A spring clamp slides sideways onto a round funnel flange. Two of these pieces, one in each cheek of its upper fork, must stop it where the fork presses exactly on the flange's centre line.

Taken from the funnel's axis with the clamp home:

- The flange's edge is at 30.5 mm radius.
- Each cheek is 3 mm aluminium sheet, its inner face at 32 mm and its outer face at 35 mm.
- Each cheek has a 3.1 mm hole pointing at the axis, 102° round from the direction in which the fork opens. It lies 5.5 mm below the flange's top, about 5 mm from the cheek's lower edge.

Allow for a 20 N shove when the clamp is pushed on. Fingers touch the outside of the cheeks. The clamp is sterilised in steam and in dry heat at 180 °C, and the piece must not work loose. With three clamps to a unit and 800 units, we need 4,800 a year.

The distance that matters is the 1.5 mm between the cheek's inner face and the flange. The stud's inner head fills it exactly, so the fork stops on the centre line.

The stud is turned from 304 bar and riveted into the cheek. A rivet has no thread to loosen under heat and handling. Its 3.1 mm shank fills the hole through the 3 mm sheet, and the projecting end is upset into the inner head, 4.5 mm across and 1.5 mm high.

The contacts lie only 12° behind the flange's widest line, so they wedge: a 20 N shove puts 20/(2 × sin 12°) = 48 N on each stud. This pushes the inner head outward against the cheek. Over the 8.4 mm² around the hole that is about 6 MPa, harmless to the aluminium.

The outer head is 7 mm across and 4.5 mm high. It stays 1.5 mm inside the cheek's lower edge, and its rim is rounded to 1.5 mm for the fingers.

CAD program (CadQuery, mm):

```python
"""Guide stud, drawn as riveted. Z = 0 is the cheek's outer face, 35 mm from the funnel's axis; +Z points away from that axis."""

import cadquery as cq

FLANGE_D = 61
JAW_T = 3
CHEEK = 35
GUIDE_D = 7
GUIDE_L = 4.5
GUIDE_R = 1.5
RIVET_D, RIVET_HEAD = 3.1, 4.5  # the inner head seats the fork on the flange
RIVET_H = CHEEK - JAW_T - FLANGE_D / 2

result = (
    cq.Workplane("XY")
    .circle(GUIDE_D / 2)
    .extrude(GUIDE_L)
    .edges(">Z")
    .fillet(GUIDE_R)
    .union(cq.Workplane("XY").circle(RIVET_D / 2).extrude(-JAW_T))
    .union(
        cq.Workplane("XY", origin=(0, 0, -JAW_T))
        .circle(RIVET_HEAD / 2)
        .extrude(-RIVET_H)
    )
)
```
